Four of these hold down the main circuit board inside a small drone, one at each corner of its screw pattern. Datum: the board's upper face.
- A threaded standoff, 4.2 mm in diameter, comes up through the board to 6.2 mm above it.
- A stiff lid lies above. It must first seat on the drone's body, where its underside is 6.6 mm above the board, and only then press on this part.
- An M3 screw through the lid runs into the standoff and supplies the pressure.
- A cover for cables slips over two of the four and is made to suit. Outside diameter: 8 mm at most.
- The board vibrates with the rotors and must not work loose.
- Quantity: 1,200 a year.

The lid has to touch the body first, so the length is 6.4 mm: 0.2 mm short of the gap. The screw then bows the lid down that last 0.2 mm and clamps the board.

I drill and part it off 7 mm aluminium bar, 6061-T6, which doesn't creep under a screw as a plastic sleeve would. The bore is 4.4 mm, 0.2 mm larger than the standoff, so it drops on by hand. That leaves a 1.3 mm wall. The upper end has 0.3 mm chamfers inside and out. The lower end is left square for full contact with the board. Tumbling takes off its burrs.

The part in CadQuery (millimetres):

```python
"""Spacer."""

import cadquery as cq

CORE_H = 29
PLATE_T = 3
GRIP_T = 1
SPACER_D, SPACER_BORE, SPACER_CHAMFER = 7, 4.4, 0.3
SPACER_SHORT = 0.2
BOARD_T = 1.6
BOARD_GAP = 4.8
DAMPER_FLANGE = 1
DAMPER_SQUEEZE = 0.2
FC_T = 1
POWER_PLUG_DROP = 7
Z_BOTTOM = POWER_PLUG_DROP + GRIP_T
Z_CORE = Z_BOTTOM + PLATE_T
Z_TOP = Z_CORE + CORE_H
STACK_SLEEVE_L = FC_T + 2 * (DAMPER_FLANGE - DAMPER_SQUEEZE)
Z_FC = Z_TOP - (STACK_SLEEVE_L + FC_T) / 2
Z_ESC = Z_FC - BOARD_GAP - BOARD_T
SPACER_L = Z_TOP - SPACER_SHORT - Z_ESC - BOARD_T
length = SPACER_L

spacer = (
    cq.Workplane("XY")
    .circle(SPACER_D / 2)
    .extrude(length)
    .faces(">Z")
    .edges()
    .chamfer(SPACER_CHAMFER)
    .faces(">Z")
    .workplane(origin=(0, 0, length))
    .cskHole(SPACER_BORE, SPACER_BORE + 2 * SPACER_CHAMFER, 90)
)

result = spacer
```
